One of two short shafts on which a tilting X-ray arch swings by 18 degrees to each side. This one joins the arch's open leg to its bearing.

- Leg: a flange with a 46 bore, six M6 x 20 screws on a 72 circle and two 8 mm dowels on a 70 circle. The flange is 10 thick, and screwed on from the leg's side.
- Bearing: a spherical plain bearing, 40 bore, 28 wide, whose middle lies 30 from the leg's flange. Its inner ring must not creep, and is held by an M40 x 1.5 locknut 9 thick.
- The bearing's housing is 84 across outside, and its end lies 17 from the middle of the bearing. Nothing may rub on it, and the shaft must be free to slide a little with the bearing's outer ring.
- Load: at worst the whole arch, 0.9 kN.
- Indoors, no upkeep. 120 a year.

Strength hardly matters here: the journal's root lies 14 mm from the bearing's middle, where 0.9 kN makes 12.6 N m, and a 40 mm journal with a 25 mm bore sees about 2.4 N/mm² from that. What counts is that bearing seat, pilot and flange run true to each other, and that asks for one turned piece. C45 grinds well and holds threads.

The flange is 88 across and 10 thick, which gives the M6 screws 10 mm of thread, and it covers the housing's open end. A 45.9 pilot, 4 long, centres the leg; the dowels carry torque. Behind the flange a shoulder of 45, 6 long, sets the bearing's place and leaves 3 mm to the housing, room to slide in. The seat is ground to 40.015, a light press that stops the ring from creeping. Then follow 11 mm of M40 x 1.5, 2 more than the nut. The edges of the flange are broken by 0.5, since hands can reach them.

The part in build123d (millimetres):

```python
"""Near trunnion: the shaft at the open leg. z points from the leg to the bearing and starts at the flange's face toward the bearing, so the leg's flange bears at z = -10 and the bearing's middle lies at z = 20."""

from functools import cache
from math import cos, radians, sin
from build123d import *

BEARING_D = 40
SPHERE_B = 28
FLANGE_D, FLANGE_T, FLANGE_PCD, PILOT_D, PILOT_L, CABLE_BORE = 88, 10, 72, 46, 4, 25
EDGE_BREAK = 0.5
DOWEL_D = 8
DOWEL_PCD = 70
JOURNAL_D = BEARING_D + 0.015
NUT_THREAD = 11
NEAR_SHOULDER = 6
NEAR_SEAT_END = NEAR_SHOULDER + SPHERE_B
DOWN = (Align.CENTER, Align.CENTER, Align.MAX)


def ring(d, count, first=0):
    return [(d / 2 * cos(radians(first + k * 360 / count)), d / 2 * sin(radians(first + k * 360 / count))) for k in range(count)]


FLANGE_HOLES, DOWELS = ring(FLANGE_PCD, 6, 30), ring(DOWEL_PCD, 2)


def bore(places, d, depth, start=0, mode=Mode.SUBTRACT):
    """A plain hole, or a boss, from start below each place."""
    with Locations(*[place * Pos(0, 0, -start) for place in places]):
        Cylinder(d / 2, depth, align=DOWN, mode=mode)


@cache
def revolved(profile):
    """A round body about z, from its (radius, z) outline."""
    with BuildPart() as body:
        with BuildSketch(Plane.XZ):
            Polygon(*profile, align=None)
        revolve(axis=Axis.Z)
    return body.part


def trunnion_profile(shoulder_d, shoulder, seat_end, length, nose=()):
    """Pilot, flange, shoulder, journal and the locknut's thread, round a bore."""
    back, thread_end, r = -FLANGE_T - PILOT_L, seat_end + NUT_THREAD, CABLE_BORE / 2
    return ((r + 1, back), (PILOT_D / 2 - 0.85, back), (PILOT_D / 2 - 0.05, back + 0.8), (PILOT_D / 2 - 0.05, -FLANGE_T), (FLANGE_D / 2 - EDGE_BREAK, -FLANGE_T), (FLANGE_D / 2, EDGE_BREAK - FLANGE_T),
            (FLANGE_D / 2, -EDGE_BREAK), (FLANGE_D / 2 - EDGE_BREAK, 0), (shoulder_d / 2, 0), (shoulder_d / 2, shoulder), (JOURNAL_D / 2, shoulder), (JOURNAL_D / 2, seat_end - 3),
            (BEARING_D / 2, seat_end - 2.5), (BEARING_D / 2, thread_end - 1.2), (BEARING_D / 2 - 1.2, thread_end), *nose, (r + 1, length), (r, length - 1), (r, back + 1))


NEAR_TRUNNION_PROFILE = trunnion_profile(45, NEAR_SHOULDER, NEAR_SEAT_END, NEAR_SEAT_END + NUT_THREAD)


def trunnion(profile):
    with BuildPart() as axle:
        add(revolved(profile))
        bore([Pos(*p) for p in FLANGE_HOLES], 6, FLANGE_T)
        bore([Pos(*p) for p in DOWELS], DOWEL_D, FLANGE_T)
    return axle.part


@cache
def make_near_trunnion():
    return trunnion(NEAR_TRUNNION_PROFILE)


result = make_near_trunnion()
```
